- Closes a window in the cheek of a robot's shoulder, through which a fitter can see and reach the wires behind.
- Datum: the window's round hole, 18 mm across, with its axis square to the cheek's face. The cheek is 18 mm thick there.
- Round the hole's mouth is a recess 2 mm deep. Its outline wraps a circle of 15 mm radius, centred 3.5 mm along the arm, and one of 6 mm radius at 30.5 mm.
- Wires run behind the hole along the arm, in a way 14 mm wide, and must stay free.
- It comes out for service without leaving marks, and sits flush. The cheek is of anodised aluminium; the plug is white like the arm's covers.
- No load but knocks.
- 400 a year.

At 400 a year a mould isn't worth its price, and snap legs need a tough plastic, so the plug is printed in PA12, smoothed and painted white. Its head fills the recess, 2 mm thick and 0.3 mm smaller all round for paint and printing tolerance. The pear-shaped outline also stops it turning.

The stem begins as a 17.7 mm tube with a 15 mm bore. I cut away its two sides that face along the arm, which leaves two legs 6 mm wide, one on either side of the wires.

Each leg ends in a barb that catches 0.8 mm behind the cheek, with 0.3 mm of slack. Over 17 mm of length that bends the leg by less than 1 %, which nylon takes again and again. A 2.2 mm taper on the tip leads it in. The barb's other side slopes at 45 degrees, because the fitter comes from outside: a square barb lets go only when the legs are pressed together from behind, and covers between the shoulder's two cheeks bar the way to them. Each leg presses outward with about 1.3 N as it lets go, so a pull of some 5 N frees the plug, and a 20 mm suction cup on its face gives that without a mark. Knocks leave it in, as 5 N is some 200 times its weight.

CAD program (CadQuery, mm):

```python
"""Window plug. x runs along the arm from the shoulder joint's axis, so the round hole's axis is at x = 77.5; z = 0 is the cheek's outer face."""

import math
import cadquery as cq

PRINT_PLAY = 0.3
BARB = 0.8
CHEEK_IN, CHEEK_OUT = 41, 59
WINDOW, WINDOW_HOLE, INLAY_T = ((81, 0, 15), (108, 0, 6)), (77.5, 18), 2

# The inlay: a band round the window's two circles, with straight tangent sides
(x0, _, r0), (x1, _, r1) = WINDOW
lean = math.acos((r0 - r1) / (x1 - x0))
r0, r1 = r0 - PRINT_PLAY, r1 - PRINT_PLAY
inlay = (
    cq.Workplane("XY")
    .moveTo(x0 + r0 * math.cos(lean), r0 * math.sin(lean))
    .threePointArc((x0 - r0, 0), (x0 + r0 * math.cos(lean), -r0 * math.sin(lean)))
    .lineTo(x1 + r1 * math.cos(lean), -r1 * math.sin(lean))
    .threePointArc((x1 + r1, 0), (x1 + r1 * math.cos(lean), r1 * math.sin(lean)))
    .close()
    .extrude(-INLAY_T)
)

reach, d = CHEEK_IN - CHEEK_OUT - PRINT_PLAY, WINDOW_HOLE[1]
# The barbs' backs slope at 45 degrees, so that a pull from outside frees the plug
ring = (
    cq.Workplane("XZ", origin=(WINDOW_HOLE[0], 0, 0))
    .polyline([
        ((d - 3) / 2, -INLAY_T),
        ((d - PRINT_PLAY) / 2, -INLAY_T),
        ((d - PRINT_PLAY) / 2, reach + PRINT_PLAY / 2),
        (d / 2 + BARB, reach - BARB),
        ((d - 1) / 2, reach - 3),
        ((d - 3) / 2, reach - 3),
    ])
    .close()
    .revolve(360, (0, 0, 0), (0, 1, 0))
)
# leaves two snap legs
legs = ring.intersect(
    cq.Workplane("XY", origin=(WINDOW_HOLE[0], 0, 0)).rect(6, 24).extrude(reach - 4)
)

result = inlay.union(legs)
```
